A corrugated cable conduit enters the elbow of a robot arm through a window 56 × 44 mm, and coolant mist must stay out. The window is closed by a pair of 2 mm steel plates, 70 × 70 mm together, which part along a 0.6 mm seam through the conduit's axis; four M4 screws on a 57 mm square, centred on the window, hold them down. From the window's centre the conduit's axis lies 13 mm along the long side and 4 mm across, and the conduit measures 25 mm over its crests. What is wanted is the seal between the plates and the milled face, at 400 a year.

Three leaks need closing: round the window, along the seam of the plates and round the conduit. One undivided sheet can do all three, since it runs on under the seam, but only if the plates press it all round the window.

It is NBR, which stands coolant and oil, 1 mm thick and pressed to 0.8 mm where the screws hold the plates down. The outline follows the plates at 70 × 70 mm. That leaves a land 7 mm wide at the window's ends and 13 mm along its sides, with room for six 4.5 mm screw holes.

The four corner screws are too few, though. The larger plate has two of them, both at its far end, and its edge at the seam lies 41 mm beyond them. With no others, the rubber lifts it there, and mist gets in round the window. So the sheet has holes for two more screws, 5 mm from the window's centre toward the seam and 28.5 mm to either side, which hold the plate down within 8 mm of that edge. The larger plate's designer is asked for the same two 4.5 mm holes, and the elbow's for two M4 threads under them, 9 mm deep like the other four.

The conduit's hole is cut to 23 mm. Stretched over a 25 mm crest it grips by about 9 %, so it needs no clamp. The price of having no slit is that it must be threaded over the conduit's end before the plates close. A flat shape with plain holes is die cut in one stroke.

The part in FreeCAD (millimetres):

```python
"""Entry gasket. The window's centre is at ENTRY_CENTRE, not at the origin; x runs along its long side, and z = 0 is the side on the milled face."""

import FreeCAD as App
import Part
from FreeCAD import Vector

CLEAR = {3: 3.4, 4: 4.5, 5: 5.5, 6: 6.6, 8: 9, 10: 11, 12: 13.5, 16: 18}  # clearance holes
GASKET = 1


def corners(dx, dy, centre=(0, 0)):
    return [(centre[0] + i * dx / 2, centre[1] + j * dy / 2) for i, j in ((1, 1), (-1, 1), (-1, -1), (1, -1))]


def cut_holes(shape, spots, d):
    return shape.cut([Part.makeCylinder(d / 2, GASKET + 2, Vector(x, y, -1)) for x, y in spots])


ENTRY_CENTRE = (172, 20)
ENTRY_SIZE = 70
ENTRY_PITCH = 57
ENTRY_HOLE = (185, 24)  # where the conduit goes in, on the seam of the two plates
ENTRY_SEAM_SPOTS = [(ENTRY_CENTRE[0] + 5, ENTRY_CENTRE[1] + way * ENTRY_PITCH / 2) for way in (-1, 1)]  # two more screws hold the larger plate down beside the seam
ENTRY_THREADS = corners(ENTRY_PITCH, ENTRY_PITCH, ENTRY_CENTRE) + ENTRY_SEAM_SPOTS
ENTRY_CORNER = 3
CONDUIT_SEAL = 23


def make_entry_gasket():
    corner = Vector(ENTRY_CENTRE[0] - ENTRY_SIZE / 2, ENTRY_CENTRE[1] - ENTRY_SIZE / 2, 0)
    gasket = Part.makeBox(ENTRY_SIZE, ENTRY_SIZE, GASKET, corner)
    gasket = gasket.makeFillet(ENTRY_CORNER, [e for e in gasket.Edges if e.BoundBox.ZLength > GASKET / 2])
    gasket = cut_holes(gasket, ENTRY_THREADS, CLEAR[4])
    return cut_holes(gasket, [ENTRY_HOLE], CONDUIT_SEAL)


result = make_entry_gasket()
Part.show(result)
```
